When a timber grab's jaws run home empty, something in the frame must stop them before the cylinder reaches its ends. One such stop sits beside each of two tines, 600 a year in all.

Positions are from the tines' pivot: first figure toward the middle of the grab, second up.

- Closed, the tine's edge offers a straight contact from (173, -80) to (151, -51).
- Open, another edge offers one from (126, 35) to (140, 47), and then curves away on a 42 mm radius.
- The tine is 30 mm thick with edges rounded by 4 mm. Its outer face runs 25 mm from the frame's wall.
- A 20 mm cross plate joins the walls, falling 13° toward the pivot. It is notched beside the wall from (179, 19), on its underside, toward the pivot.
- About 30 kN on each stop at the closed end, with a knock, at any empty closing.
- About 13 kN on each stop at the open end.

One plate can serve both ends of travel, since the two contacts lie on the same side of the pivot. Its foot meets the tine when closed, and its horn rises through the cross plate's notch to meet the other edge when open. Both faces are 36 mm long. The foot's lies flat on the tine's edge all along, the horn's over 18 mm, since the edge curves away from the rest.

The thickness follows from the gap. Welded flat on the wall, a 40 mm plate reaches 15 mm over the tine, of which 11 mm is flat. That gives 30,000 / (36 × 11) = 76 MPa at the foot and 13,000 / (18 × 11) = 66 MPa at the horn, which S355 takes. A 25 mm plate would miss the tine altogether.

The upper edge runs along the cross plate's underside and is welded to it, so the wall doesn't carry the blow alone. A 6 mm radius relief clears the corner of the notch. Plasma cuts this thickness with faces good enough for a stop.

CAD program (OpenSCAD, mm):

```openscad
// Stop plate. Its foot meets the tine's throat when the jaws are closed, its horn the lever's flank when they are open.
//
// The origin lies midway between the two jaws' pivots. x runs toward the tines' pivot, which is at (260, 0), y runs up, and z through the thickness.

$fn = 96;

PIVOT_Y = 260;
LEVER = 138;
LEVER_ANGLE = 33;
CRANK = 86;
LOWER_ANGLE = 198;  // the wide jaw's crank
SWING = 112;  // from closed to open
THICK_PLATE = 20;
BELLY_Z = 48;
BELLY_SLOPE = 13;
// stop plates, welded flat on the walls and reaching in to the tines
STOP_T = 40;
STOP_FROM = -5;
STOP_SEAT = 85;
STOP_FACE = 36;
STOP_RELIEF = 6;
TINE_EAR_R = 42;
TINE_THROAT = [-292, 12, -150];
TINE_CRANK_R = 40;

function polar(length, angle, start = [0, 0]) =
    [start[0] + length * cos(angle), start[1] + length * sin(angle)];

function bearing(a, b) = atan2(b[1] - a[1], b[0] - a[0]);

// The straight edge from circle a to circle b of an outline: its outward angle and its two ends.
function flank(a, b) =
    let (angle = bearing(a, b) - acos((a[2] - b[2]) / norm([b[0] - a[0], b[1] - a[1]])))
    [angle, polar(a[2], angle, a), polar(b[2], angle, b)];

WIDE_PIVOT = [PIVOT_Y, 0];
LEVER_AT = polar(LEVER, LEVER_ANGLE);
LOWER_AT = polar(CRANK, LOWER_ANGLE);

function on_belly(along, up) =
    polar(up, 90 - BELLY_SLOPE, polar(along, -BELLY_SLOPE, [0, BELLY_Z]));

function on_wide_jaw(point, opened = 0) =
    polar(norm(point), bearing([0, 0], point) + opened, WIDE_PIVOT);

TINE_EAR = [LEVER_AT[0], LEVER_AT[1], TINE_EAR_R];
TINE_CRANK = [LOWER_AT[0], LOWER_AT[1], TINE_CRANK_R];

throat_flank = flank(TINE_CRANK, TINE_THROAT);
throat = throat_flank[2];
foot = [
    on_wide_jaw(throat),
    on_wide_jaw(polar(STOP_FACE, throat_flank[0] - 90, throat))
];

ear_flank = flank(TINE_EAR, TINE_CRANK);
ear = ear_flank[1];
horn = [
    for (way = [1, -1])
        on_wide_jaw(polar(way * STOP_FACE / 2, ear_flank[0] + 90, ear), SWING)
];

seat = on_belly(STOP_SEAT, -THICK_PLATE / 2);

module plate() {
    linear_extrude(height = STOP_T)
        difference() {
            polygon(concat(foot, horn, [
                on_belly(STOP_SEAT, THICK_PLATE),
                seat,
                on_belly(STOP_FROM, -THICK_PLATE / 2),
                on_belly(STOP_FROM, -THICK_PLATE)
            ]));
            translate(seat)
                circle(r = STOP_RELIEF);  // clears the corner of the cross plate's notch
        }
}

plate();
```
